This cover closes the upper half of a floor robot's right wheel well and holds the wheel's swing arm down. 300,000 a year; damp, gritty air.

Datum: body centre on the floor; x forward, y outward, z up, in mm.
- Chassis joint at z = 35; 2.9 screws at (−31, 107), (77, 134), (91.5, 98.5).
- Arm pivot x 65, z 35: a 32 sleeve passes the wall at y 102–105, a 10 stub at y 127–130. The arm is laid in from above.
- Tyre: 70 diameter, y 125–147, centred at x 5, z 35; it swings down 30°.
- The arm's 4 mm horn at y 120 sweeps x 49–78, up to z 82.
- The arm's toe, y 109–122, must be stopped at z 52.4 near x 87, against 0.5 N·m.
- A 5.4 chassis post at (−27.9, 120), top z 74, carries 18 N of spring pull and needs propping.
- A switch sits at z 74; 1.6 screws at (43, 112.25) and (43, 118.75).
- A rib at y 147, x −15 to 45, presses down from z 74.3 with 250 N.

Everything inside this cover arrives from below or lies in the joint plane, so it can be a plain tub. It is injection moulded in a two-part tool that opens upward. PBT with 30% glass is stiff and takes up little water, which keeps the pivot seats true.

The two pivot seats are half rounds open at z = 35. The arm is laid in the chassis and the cover shuts over it, with 0.3 to 0.4 mm of play. The toe's window is also open at the joint, and its sides lean 3° so that the mould can close there without a slide.

The walls are 3 mm and the roof 2 mm, with its inside at z = 72, 2 mm above the tyre. The 250 N rib lands about 1.5 mm from the outer wall's inner face, so the wall takes the load and the roof hardly bends.

A slot lets the horn through. A 5.6 mm hole with a lead-in slips over the spring post and props its top. Two small bosses under the roof give the switch screws their depth.

The part in CadQuery (millimetres):

```python
"""Right wheel housing. The sizes below have y outward, as in the brief; the last step mirrors them, so the finished part has y to the left and lies at negative y."""

import math
import cadquery as cq

WALL = 3.0  # side walls and screw ears
THIN = 2.0  # roof
DEEP_DRAFT = 0.6
SHUT_OFF = 3.0  # lean of edges at which the mould's halves close on each other
THIN_FILLET = THIN / 2
CLEAR = 3.2
LEAD_IN = 0.4
WHEEL_D = 70
AXLE_Z = WHEEL_D / 2
PIVOT_X = 65
ARM_Y = 105.5
ARM_DEPTH = 16.5
SLEEVE_D, STUB_D = 32, 10
TRUNNIONS = [(SLEEVE_D + 0.4, 99, 107), (STUB_D + 0.3, 125, 130.2)]  # the seats of the arm: diameter, from y, to y
HORN_Z = 14.5
WELL = [(-24, 104.6), (85.5, 104.6), (85.5, 127), (48.5, 127), (48.5, 149), (-32.5, 149)]
WELL_STEP_Y = 116
WELL_TOP = 74
WELL_SCREWS, WELL_TIES = [(-31, 107), (77, 134), (91.5, 98.5)], [(4, 0), (0, -4), (-4, 4)]
SPRING_X = (-25, 69.5)
SPRING_POST_D = 5.4
SPRING_POST = (SPRING_X[0] - SPRING_POST_D / 2 - 0.15, ARM_Y + HORN_Z)
DROP_SWITCH_AT = (43, 115.5)
DROP_SWITCH_PITCH = 6.5


def polar(r, angle, about=(0, 0)):
    return about[0] + r * math.cos(angle), about[1] + r * math.sin(angle)


def well_outline(grow=0.0):
    """The room of a wheel and its arm."""
    signs = [(-1, -1), (1, -1), (1, 1), (1, 1), (1, 1), (-1, 1), (-1, -1), (-1, -1)]
    corners = [*WELL, (WELL[-1][0], WELL_STEP_Y), (WELL[0][0], WELL_STEP_Y)]
    points = [(x + a * grow, y + b * grow) for (x, y), (a, b) in zip(corners, signs)]
    return cq.Sketch().polygon([*points, points[0]]).vertices().fillet(2)


def screw_ear(screw, tie, r_screw=3.6, r_tie=4):
    """A belt round the screw and a circle in the wall."""
    root = (screw[0] + tie[0], screw[1] + tie[1])
    way = math.atan2(tie[1], tie[0])
    spread = math.acos((r_screw - r_tie) / math.hypot(*tie))
    return (
        cq.Workplane(origin=(0, 0, AXLE_Z))
        .moveTo(*polar(r_screw, way - spread, screw))
        .lineTo(*polar(r_tie, way - spread, root))
        .threePointArc(polar(r_tie, way, root), polar(r_tie, way + spread, root))
        .lineTo(*polar(r_screw, way + spread, screw))
        .threePointArc(polar(r_screw, way + math.pi, screw), polar(r_screw, way - spread, screw))
        .close()
        .extrude(WALL)
    )


y = ARM_Y + HORN_Z
base = cq.Workplane(origin=(0, 0, AXLE_Z))
roof = cq.Workplane(origin=(0, 0, WELL_TOP - THIN))

housing = base.placeSketch(well_outline(WALL)).extrude(WELL_TOP - AXLE_Z, taper=DEEP_DRAFT)
for screw, tie in zip(WELL_SCREWS, WELL_TIES):
    housing = housing.union(screw_ear(screw, tie))

room = (
    base.placeSketch(well_outline())
    .extrude(WELL_TOP - THIN - AXLE_Z, taper=DEEP_DRAFT)
    .faces(">Z")
    .edges()
    .fillet(THIN_FILLET)
)
housing = housing.cut(room)
housing = housing.cut(base.pushPoints(WELL_SCREWS).circle(CLEAR / 2).extrude(WALL))

for d, near, far in TRUNNIONS:
    housing = housing.cut(cq.Workplane("XZ", origin=(PIVOT_X, near, AXLE_Z)).circle(d / 2).extrude(near - far))

# toe window
toe_y0, toe_y1, toe_height = ARM_Y + 3.3, ARM_Y + ARM_DEPTH + 0.7, 17.4
lean = toe_height * math.tan(math.radians(SHUT_OFF))
toe_window = (
    cq.Workplane("YZ", origin=(PIVOT_X + 19, 0, AXLE_Z))
    .polyline([(toe_y0 - lean, 0), (toe_y1 + lean, 0), (toe_y1, toe_height), (toe_y0, toe_height)])
    .close()
    .extrude(6)
)
housing = housing.cut(toe_window)

# slot for the horn
slot_x0, slot_x1 = DROP_SWITCH_AT[0] + 5.4, PIVOT_X + 15
housing = housing.cut(roof.center((slot_x0 + slot_x1) / 2, y).rect(slot_x1 - slot_x0, 5.6).extrude(THIN))

# seat of the spring post, with a lead-in
seat_r = SPRING_POST_D / 2 + 0.1
spring_seat = (
    cq.Workplane("XZ", origin=(*SPRING_POST, WELL_TOP - THIN))
    .polyline(
        [
            (0, -THIN_FILLET),
            (seat_r + LEAD_IN, -THIN_FILLET),
            (seat_r + LEAD_IN, 0),
            (seat_r, LEAD_IN),
            (seat_r, THIN),
            (0, THIN),
        ]
    )
    .close()
    .revolve(360, (0, 0), (0, 1))
)
housing = housing.cut(spring_seat)

switch = [(DROP_SWITCH_AT[0], DROP_SWITCH_AT[1] + dy) for dy in (-DROP_SWITCH_PITCH / 2, DROP_SWITCH_PITCH / 2)]
switch_base = cq.Workplane(origin=(0, 0, WELL_TOP - 5)).pushPoints(switch)
housing = housing.union(switch_base.circle(4 / 2).extrude(5 - THIN))
housing = housing.cut(switch_base.circle(1.3 / 2).extrude(5))

result = housing.mirror("XZ")
```
